At the bottom of a drone's landing leg, this part joins the leg to a skid that crosses it at right angles.

- Datum: where the two axes cross
- Leg: 16 mm tube, ending 12 mm from the datum, with a 2.7 mm cross hole at 18 mm, square to the skid
- Skid: 10 mm tube running right through, with a 2.7 mm hole at the datum, square to the leg
- Neither tube may turn or slide, and both must be replaceable
- Hard landing: 300 N from the floor, of which 272 N along the leg and 127 N across it
- The skid's rubber feet have a 9.2 mm radius; this part must stay off the floor at rest
- Wet grass, grit and sun
- 6,000 a year

Two crossing bores, a clamp and two key seats make one moulding in PA6-GF30.

The skid runs in a closed sleeve 37 mm long with a 10.1 mm bore. Next to the leg its radius is 7.3 mm, so it stays 1.9 mm above the floor when the feet touch.

The leg enters a 16.1 mm seat 18 mm deep and stands on its floor, which takes the 272 N. A 2 mm slit divides the collar for its last 13 mm. Ears on both sides take M2.5 screws that draw it onto the tube. The ears run into the collar at full depth.

Clamping alone could slip. Two bosses therefore hold brass inserts for key screws, whose tips enter the holes in leg and skid. Undoing four screws frees both tubes, once a foot is off the skid.

Below the leg's floor the stem is cored out to avoid a thick lump of plastic.

The part in OpenSCAD (millimetres):

```openscad
// Tee.

$fn = 96;

TUBE_D = 16;
SKID_D = 10;
CLEAR_D = 2.7;
INSERT_D = 3.5;  // the catalogue's hole for a brass heat-set insert M2.5 x 4
INSERT_L = 4;
BOSS_D = 7.5;
DRAFT = 1;
SOCKET_BORE = 16.1;
LEAD_IN = 0.4;
TEE_STEM_D = 21;
TEE_STEM_L = 30;
TEE_FLOOR = 12;
TEE_SLEEVE_D = 13.6;
TEE_SLEEVE_L = 37;
TEE_SADDLE_D = 14.6;
TEE_SLOPE_FROM = 15;
TEE_COLLAR_D = 22;
TEE_COLLAR_L = 5;
TEE_EAR_X = 26.4;
TEE_EAR_Y = 11;
TEE_EAR_D = 7;
TEE_EAR_Z = 7.75;  // the ears run into the collar at their full depth
TEE_SLIT_W = 2;
TEE_SLIT_L = 13;
TEE_SKID_BORE = SKID_D + 0.1;
TEE_CORE_D = 13;
TEE_CORE_END = 7;
TEE_KEY_X = 18;  // a screw's tip keys the leg there, and another the skid
TEE_KEYS = [[-TEE_KEY_X, TUBE_D / 2 + INSERT_L], [0, SKID_D / 2 + INSERT_L]];  // place along the leg, height of the boss
TEE_HOLES = [[-TEE_EAR_X, TEE_EAR_Y], [-TEE_EAR_X, -TEE_EAR_Y]];

leg = SOCKET_BORE / 2;
skid = TEE_SKID_BORE / 2;
eps = 0.01;

function about_x(half) = concat(
    half,
    [for (i = [len(half) - 1 : -1 : 0]) [half[i].x, -half[i].y]]
);

// Solid of revolution about the x axis, from points [x, radius]
module revolve_x(points) {
    rotate([0, 90, 0])
        rotate_extrude()
            polygon([for (p = points) [p.y, p.x]]);
}

// Solid of revolution about the y axis, from points [radius, y]
module revolve_y(points) {
    rotate([-90, 0, 0])
        rotate_extrude()
            polygon(points);
}

module stem() {
    difference() {
        revolve_x([
            [0, 0],
            [0, TEE_STEM_D / 2],
            [TEE_COLLAR_L - TEE_STEM_L, TEE_STEM_D / 2],
            [TEE_COLLAR_L - TEE_STEM_L - 0.5, TEE_COLLAR_D / 2],
            [0.3 - TEE_STEM_L, TEE_COLLAR_D / 2],
            [-TEE_STEM_L, TUBE_D / 2],
            [-TEE_STEM_L, 0]
        ]);
        // The stem slopes down to the sleeve
        for (side = [0, 1])
            mirror([0, 0, side])
                rotate([90, 0, 0])
                    linear_extrude(height = 2 * TEE_STEM_D, center = true)
                        polygon([
                            [-TEE_SLOPE_FROM, TEE_STEM_D / 2 + 0.1],
                            [1, TEE_SADDLE_D / 2 - 0.5],
                            [1, TEE_STEM_D],
                            [-TEE_SLOPE_FROM, TEE_STEM_D]
                        ]);
    }
}

module sleeve() {
    revolve_y(about_x([
        [0, TEE_SLEEVE_L / 2],
        [SKID_D / 2 - 1, TEE_SLEEVE_L / 2],
        [TEE_SLEEVE_D / 2, TEE_SLEEVE_L / 2 - 0.4],
        [TEE_SLEEVE_D / 2, TEE_STEM_D / 2 + 1],
        [TEE_SADDLE_D / 2, TEE_STEM_D / 2 + 0.3]
    ]));
}

module ears() {
    for (side = [0, 1])
        mirror([0, 0, side])
            hull()
                for (p = TEE_HOLES)
                    translate(p)
                        cylinder(h = TEE_EAR_Z, r1 = TEE_EAR_D / 2, r2 = TEE_EAR_D / 2 - TEE_EAR_Z * tan(DRAFT));
}

difference() {
    union() {
        stem();
        sleeve();
        ears();
        // Bosses of the two keys, on the -z side
        for (key = TEE_KEYS)
            translate([key[0], 0, -key[1]])
                cylinder(h = key[1], r1 = BOSS_D / 2, r2 = BOSS_D / 2 + key[1] * tan(DRAFT));
    }

    for (key = TEE_KEYS)
        translate([key[0], 0, -key[1] - eps])
            cylinder(h = key[1] + eps, d = INSERT_D);

    // Seat of the leg, cored out below its floor, and seat of the skid
    revolve_x([
        [-TEE_STEM_L - eps, 0],
        [-TEE_CORE_END, 0],
        [-TEE_CORE_END, TEE_CORE_D / 2 - 1],
        [-TEE_FLOOR, TEE_CORE_D / 2],
        [-TEE_FLOOR, leg],
        [LEAD_IN - TEE_STEM_L, leg],
        [-TEE_STEM_L - eps, leg + LEAD_IN + eps]
    ]);
    revolve_y(about_x([
        [0, TEE_SLEEVE_L / 2 + eps],
        [skid + LEAD_IN + eps, TEE_SLEEVE_L / 2 + eps],
        [skid, TEE_SLEEVE_L / 2 - LEAD_IN]
    ]));

    // Slit through both ears, which their screws draw shut
    hull()
        for (side = [-1, 1])
            translate([-TEE_STEM_L + side * (TEE_SLIT_L - TEE_SLIT_W / 2), 0, 0])
                rotate([90, 0, 0])
                    cylinder(h = 2 * TEE_SLEEVE_L, d = TEE_SLIT_W, center = true);

    for (p = TEE_HOLES)
        translate(p) {
            cylinder(h = TEE_EAR_Z + eps, d = INSERT_D);
            cylinder(h = 4 * TEE_EAR_Z, d = CLEAR_D, center = true);
        }
}
```
